- Sits in the stack of a rover's rear wheel drive, joins a suspension link to it, and ties it to the lander for launch.
- Datum: motor axis, on the inboard face; x rearward, z outboard, mm.
- Inboard neighbour: a tube 44 across. Outboard neighbour: the drive's 44 mm face at z 8, with a 24.95 pilot that passes right through. Two long M4 screws run through all three at x ±17.
- Link: its standoff has an 8.97 shank at x -35 and seats at z 6; an M6 nut with a 17 mm washer closes it from inboard. The ball's centre is at z 13.5. Force: 135 N along x.
- Lander: one M4 from below at z 4, on a 90° cone, seat 22 under the axis, up to 360 N.
- A lifting eye, M4, on top.
- Left and right drives are mirrored; 20 brackets a year serve both.

Two faces 8 mm apart suggest 8 mm plate: 6061-T6, laser-cut to outline, then the bores and the ear's step are finished in one milling set-up so that their spacing holds.

The body is a disc of 23 mm radius with flats 22 above and below the axis. Each flat has an M4 thread with a 90° cone, 6 mm wide. The lower one takes the lander's bolt and the upper one the lifting eye. As the outline is symmetrical about its long axis, one bracket turned over fits the other side.

The ear is 18 wide and milled down to 6 mm, where the link's standoff seats. The link's 135 N acts 10.5 mm from the ear's middle. Across the 9 mm hole that leaves 54 mm³ of section and 26 MPa, so the ear needs no rib. The 25 mm bore centres the bracket on the drive's pilot.

The model, in build123d:

```python
"""Link bracket."""

from math import cos, radians, sin
from build123d import *

WHEELBASE = 269
DRIVE_D = 44
MOUNT_R = 17
PILOT_D = 25
BRACKET_T, BRACKET_R, EAR_R, EAR_T = 8, 23, 9, 6
BRACKET_FLAT = DRIVE_D / 2
LINK_REAR = 234
SLEEVE_D = 9
CLEAR = {2: 2.2, 2.5: 2.9, 3: 3.4, 4: 4.5, 6: 6.6}
DOWN = (Align.CENTER, Align.CENTER, Align.MAX)


def seat(point, normal):
    """A place whose z points along normal, out of the work."""
    return Plane(origin=point, x_dir=(0, 1, 0) if normal[0] else (1, 0, 0), z_dir=normal).location


def sunk(places, depth):
    return [place * Pos(0, 0, -depth) for place in places]


def ring_of(radius, angles, z=0):
    return [Pos(radius * cos(radians(a)), radius * sin(radians(a)), z) for a in angles]


def block(x0, x1, y0, y1, z0, z1, mode=Mode.ADD):
    with Locations(((x0 + x1) / 2, (y0 + y1) / 2, (z0 + z1) / 2)):
        Box(abs(x1 - x0), abs(y1 - y0), abs(z1 - z0), mode=mode)


def holes(places, d, depth, lead_in=0):
    with Locations(*places):
        Cylinder(d / 2, depth, align=DOWN, mode=Mode.SUBTRACT)
        if lead_in:
            Cone(d / 2, d / 2 + lead_in, lead_in, align=DOWN, mode=Mode.SUBTRACT)


MOUNT_HOLES = ring_of(MOUNT_R, (0, 180))
EAR_X = LINK_REAR - WHEELBASE
BRACKET_SEATS = [seat((0, d * BRACKET_FLAT, BRACKET_T / 2), (0, d, 0)) for d in (-1, 1)]
BRACKET_WALL, BRACKET_CONE = BRACKET_FLAT - PILOT_D / 2, BRACKET_T - 2


def link_bracket_outline():
    with BuildSketch() as bracket:
        Circle(BRACKET_R)
        Rectangle(2 * BRACKET_R + 1, 2 * BRACKET_FLAT, mode=Mode.INTERSECT)
        SlotCenterPoint((EAR_X / 2, 0), (EAR_X, 0), 2 * EAR_R)
        fillet(bracket.vertices().filter_by(lambda v: -BRACKET_R < v.X < -BRACKET_R / 2), 6)
    return bracket.sketch


with BuildPart() as bracket:
    extrude(link_bracket_outline(), BRACKET_T, dir=(0, 0, 1))
    block(2 * EAR_X, -BRACKET_R - 0.5, -BRACKET_R, BRACKET_R, EAR_T, BRACKET_T, Mode.SUBTRACT)
    holes([Pos(0, 0, BRACKET_T)], PILOT_D, BRACKET_T, 0.3)
    holes(sunk(MOUNT_HOLES, -BRACKET_T), CLEAR[4], BRACKET_T)
    holes([Pos(EAR_X, 0, EAR_T)], SLEEVE_D, EAR_T, 0.3)
    # The lower M4 takes the lander's bolt, and the upper one a lifting eye; both run through to the bore, where the drive's pilot closes them
    holes(BRACKET_SEATS, 4, BRACKET_WALL + 1, (BRACKET_CONE - 4) / 2)

result = bracket.part
```
